- Guides a flat cotton wick, 20 x 2 mm, from the fount up to the flame.
- Datum: the burner's seat, on the lamp's axis; x along the wick's width, y to the back, z up.
- It stands on a 0.4 mm steel floor whose top is at z -8.6. The floor has a 21.2 x 2.6 mm opening, with a bay in each long side that widens it to 3.4 mm over a 14.2 mm length. The tube must be fixed there for good.
- The mouth is at z 45, under the flame hood.
- Two toothed wheels, 9.1 mm across and 0.8 mm thick, turn about an axis along x at y -4.3, z 2.6. They sit at x ±5 and press the wick against a face at y 1.2. Nothing else stops their shaft from sliding endwise.
- It passes through openings of 21.9 x 3.3 mm at z 8 and 22.2 x 3.6 mm at z 21.
- The wick is pulled with about 2 N. The mouth is next to the flame.
- Quantity: 100,000 a year.

The wick must slide without wandering, so the bore is 21 x 2.4 mm: 0.5 mm free at each edge and 0.4 mm in thickness. With walls of 0.35 mm the outside is 21.7 x 3.1 mm, which passes both openings above.

The tube is blanked flat from DC01 steel with its windows already in it, folded on a mandrel, welded and brass-plated. The butt seam runs down the back wall, away from the windows.

Each window is 1.3 mm wide and 10 mm high. A wheel cuts the front wall over about 7.3 mm, so it turns freely. The 0.25 mm on each side of the wheel lets the windows act as the shaft's end stops.

Two tabs, 14 mm wide, continue the long walls downward. They fill the floor's bays and are folded out 1.5 mm underneath, while the rest of the tube's edge stands on the floor. This fixes height and direction with no extra piece.

The part in FreeCAD (millimetres):

```python
"""Wick tube."""

import math

import FreeCAD as App
import Part
from FreeCAD import Vector

HEAVY = 0.4
LIGHT = 0.35
TAB_BEND = 0.3  # inside radius of folded tabs
FLOOR = -9
WICK_W = 20
WICK_T = 2
BORE_W, BORE_T = WICK_W + 1, WICK_T + 0.4
TUBE_W, TUBE_T, TUBE_BEND, TUBE_SEAM = BORE_W + 2 * LIGHT, BORE_T + 2 * LIGHT, 0.4, 0.1
TUBE_FOOT, TUBE_TOP, TUBE_TAB_W, TUBE_TAB_L = FLOOR + HEAVY, 45, 14, 1.5
WINDOW_W, WINDOW_H = 1.3, 10  # for the wheels, whose end play they limit
SHAFT_Z = 2.6
WHEEL_X = 5


def rounded_box(width, thickness, radius):
    """Box over the tube's height, centred on the Z axis, with rounded upright edges."""
    box = Part.makeBox(
        width, thickness, TUBE_TOP - TUBE_FOOT, Vector(-width / 2, -thickness / 2, TUBE_FOOT)
    )
    upright = [e for e in box.Edges if abs(e.Vertexes[0].Z - e.Vertexes[1].Z) > 1e-6]
    return box.makeFillet(radius, upright)


def window(x):
    """Upright slot through the front wall."""
    r = WINDOW_W / 2
    top = SHAFT_Z + WINDOW_H / 2 - r
    bottom = SHAFT_Z - WINDOW_H / 2 + r
    a, b = Vector(x - r, 0, bottom), Vector(x + r, 0, bottom)
    c, d = Vector(x + r, 0, top), Vector(x - r, 0, top)
    outline = Part.Wire([
        Part.Arc(a, Vector(x, 0, bottom - r), b).toShape(),
        Part.makeLine(b, c),
        Part.Arc(c, Vector(x, 0, top + r), d).toShape(),
        Part.makeLine(d, a),
    ])
    return Part.Face(outline).extrude(Vector(0, -TUBE_T, 0))


# tabs, folded out under the base's floor
tab_x = -TUBE_TAB_W / 2
bend_y, bend_z = TUBE_T / 2 + TAB_BEND, FLOOR + TAB_BEND
inner = TAB_BEND * math.sqrt(0.5)
outer = (TAB_BEND + LIGHT) * math.sqrt(0.5)
p1 = Vector(tab_x, TUBE_T / 2 + TUBE_TAB_L, FLOOR)
p2 = Vector(tab_x, bend_y, FLOOR)
p3 = Vector(tab_x, TUBE_T / 2, bend_z)
p4 = Vector(tab_x, TUBE_T / 2, TUBE_FOOT)
p5 = Vector(tab_x, TUBE_T / 2 - LIGHT, TUBE_FOOT)
p6 = Vector(tab_x, TUBE_T / 2 - LIGHT, bend_z)
p7 = Vector(tab_x, bend_y, FLOOR - LIGHT)
p8 = Vector(tab_x, TUBE_T / 2 + TUBE_TAB_L, FLOOR - LIGHT)
profile = Part.Wire([
    Part.makeLine(p1, p2),
    Part.Arc(p2, Vector(tab_x, bend_y - inner, bend_z - inner), p3).toShape(),
    Part.makeLine(p3, p4),
    Part.makeLine(p4, p5),
    Part.makeLine(p5, p6),
    Part.Arc(p6, Vector(tab_x, bend_y - outer, bend_z - outer), p7).toShape(),
    Part.makeLine(p7, p8),
    Part.makeLine(p8, p1),
])
tab = Part.Face(profile).extrude(Vector(TUBE_TAB_W, 0, 0))

bore = rounded_box(BORE_W, BORE_T, TUBE_BEND)
tube = rounded_box(TUBE_W, TUBE_T, TUBE_BEND + LIGHT).cut(bore)

# welded butt seam in the back wall
seam = Part.makeBox(
    TUBE_SEAM, 2 * TUBE_T, 2 * TUBE_TOP, Vector(-TUBE_SEAM / 2, 0, -TUBE_TOP)
)

result = tube.multiFuse([tab, tab.mirror(Vector(0, 0, 0), Vector(0, 1, 0))]).removeSplitter()
result = result.cut(seam).cut(window(-WHEEL_X)).cut(window(WHEEL_X)).removeSplitter()
Part.show(result)
```
